- The backbone of a plastic arc follower on the end of a live copper contact pin. It must not conduct.
- Datum: x = 0 at the pin's end face; plus is outwards.
- Copper pin: bore 7.1 mm, 19.5 mm deep, where the rod is glued. A 2.5 mm spring pin crosses at x = −8.
- Follower: plastic moulded round the rod, 12.7 mm across and 48 mm long, narrowing over its last 8 mm to 8 mm at the tip. The rod must stay covered and must hold the follower when the plug is pulled.
- Loads: side knocks as a worker aims the plug from the end of a stick; friction in the bushing.
- Environment: brief arcs on the plastic outside; moulding heat once.
- Yearly need: 50,000.

Side knocks bend the follower where it leaves the copper, so the rod needs long fibres across that joint, and no metal. Pultruded glass fibre has them, and comes as 7 mm round stock that only needs sawing and drilling in a jig.

It is 64 mm long. The 19 mm inside the bore give the glue its length, with 0.05 mm all round. The 45 mm outside stop 3 mm short of the follower's tip, so plastic covers the end.

Three cross holes of 2.8 mm do the locking. The one at x = −8 is wider than the 2.5 mm pin: the pin grips the copper, and glue fills the play in the rod, so the fibres are not split by a press fit. Those at x = 24 and 36 let the plastic flow through and key itself, because it would not bond reliably to a smooth rod.

CAD program (OpenSCAD, mm):

```openscad
// Rod. The probe is the copper pin. Its end face, x = 0 in the brief, is at x = -98.75 here, and outwards is minus X.

$fn = 96;

LUG_FLATS = 10.5;
PROBE_LENGTH = 93.5;
SHOULDER_X = -LUG_FLATS / 2;
PROBE_END_X = SHOULDER_X - PROBE_LENGTH;
ROD_D = 7;
ROD_SEAT = 19;
ROD_REACH = 45;
PIN_X = PROBE_END_X + 8;
ROD_CROSS_HOLE = 2.8;  // the pin grips the probe, and the epoxy fills its play in the rod
KEY_XS = [PROBE_END_X - 24, PROBE_END_X - 36];  // the follower flows through two holes in the rod
eps = 1;

module rod() {
    difference() {
        translate([PROBE_END_X - ROD_REACH, 0, 0])
            rotate([90, 0, 90])
                cylinder(d = ROD_D, h = ROD_REACH + ROD_SEAT);

        for (x = concat([PIN_X], KEY_XS))
            translate([x, 0, 0])
                cylinder(d = ROD_CROSS_HOLE, h = ROD_D + 2 * eps, center = true);
    }
}

rod();
```
